At each rear corner of an indoor vehicle a panel unit, an isolator or a charging socket, has to face squarely out through a curved cover. Seen from above, with distances behind the axle and out from the centre line, the unit's mounting face has its middle at 417 and 188, and points 16° outward from straight back. The bracket is held on a rail's flat outer side, 222 out, by two M4 screws 389 behind, 13 mm above and below the unit's middle. The rail is 6 mm thick and ends 398 behind; there it is 44 mm high, half above and half below that middle. The unit needs a 30 mm hole and M4 screws 28 mm above and below it; cover posts with M4 threads stand 46 mm above and below. Hands push and pull with 100 N. 400 a year.

Two flat faces at an angle make this a one-bend sheet part: 3 mm DC01, laser-cut, bent through 74° and zinc-plated. The short foot lies on the rail, and the long face stands square to the cover.

The face is 110 mm high, so the threads for the cover posts, 46 mm from the middle, keep 9 mm to the edge. They are tapped straight into the sheet, about four turns of M4, which is enough for posts that only hold a cover. A push of 100 N acts 37 mm from the bend: 3.7 N m over 110 x 3² / 6 = 165 mm³ gives 22 MPa there. The foot is weaker at its two screws, which lie 42 mm from the line of a pull. Counting only the 44 mm that the rail backs, less two holes of 4.5 mm, 4.2 N m over 35 x 3² / 6 = 52.5 mm³ gives 80 MPa. Even soft DC01 yields only at about 140 MPa, so no rib is needed.

All holes are symmetrical about the middle height. Turned over, the same bracket serves the other corner.

The model, in CadQuery:

```python
"""Service bracket. Carries the service socket or, turned over, the isolator, and two posts for the rear cover.

Drawn in place at the right rear corner: x runs back from the axle, y out from the centre line, and z up from the floor, 150 below the unit's middle.
"""

import math
import cadquery as cq

CLEAR = {3: 3.4, 4: 4.5, 5: 5.5, 6: 6.6, 8: 9, 10: 11, 20: 22}  # ISO 273 medium
SIDES = (-1, 1)  # left, right
BODY = (461, 325, 700, 100)  # in plan: half length, half width, radius of the bowed ends, corner radius
COVER_T = 3
FRAME_T = 6
RAIL_Y = 216
BRACKET_T = 3
SERVICE_ANGLE = 16
SERVICE_Z = 150
SERVICE_H = 110
SERVICE_W = 50
SERVICE_FOOT_X = 380
SERVICE_HOLE = 30
SERVICE_SCREWS, SERVICE_CASE_SCREWS, SERVICE_POSTS = [(389, SERVICE_Z + s * 13) for s in SIDES], [(0, s * 28) for s in SIDES], [(0, s * 46) for s in SIDES]
COVER_POST = (4, 15, 7)  # standoff: thread, height, across flats
SERVICE_R = BODY[2] - COVER_T - COVER_POST[1]
SERVICES = [cq.Location((BODY[0] - BODY[2], 0, 0), (0, 0, 1), s * SERVICE_ANGLE) * cq.Location((SERVICE_R, 0, 0)) for s in SIDES]

SERVICE_FACE = cq.Location(cq.Plane.named("YZ", origin=(0, 0, SERVICE_Z)))  # a service bracket's outer face; y runs upward


def service_line(depth):
    """A line of the right bracket, in plan, at a depth below its outer side: along its face to the rail's outer side."""
    y, angle = RAIL_Y + FRAME_T + BRACKET_T - depth, math.radians(SERVICE_ANGLE)
    edge_x, edge_y, _ = (SERVICES[1] * cq.Location((-depth, -SERVICE_W / 2, 0))).toTuple()[0]
    return [(edge_x, edge_y), (edge_x - (y - edge_y) * math.tan(angle), y), (SERVICE_FOOT_X, y)]


outer, inner = service_line(0), service_line(BRACKET_T)

bracket = (
    cq.Workplane("XY", origin=(0, 0, SERVICE_Z - SERVICE_H / 2))
    .polyline(outer + inner[::-1])
    .close()
    .extrude(SERVICE_H)
)
# the bend, outside and inside
for (x, y), radius in ((outer[1], 2 * BRACKET_T), (inner[1], BRACKET_T)):
    bracket = bracket.edges(cq.selectors.NearestToPointSelector((x, y, SERVICE_Z))).fillet(radius)

# foot holes
bracket = (
    bracket.copyWorkplane(cq.Workplane("XZ", origin=(0, RAIL_Y + FRAME_T + BRACKET_T, 0)))
    .pushPoints(SERVICE_SCREWS)
    .circle(CLEAR[4] / 2)
    .cutBlind(BRACKET_T)
)

# holes in the face
face = cq.Workplane(cq.Plane(SERVICES[1] * SERVICE_FACE))
for points, d in (([(0, 0)], SERVICE_HOLE), (SERVICE_CASE_SCREWS, CLEAR[4]), (SERVICE_POSTS, COVER_POST[0])):
    bracket = bracket.copyWorkplane(face).pushPoints(points).circle(d / 2).cutBlind(-BRACKET_T)

result = bracket
```
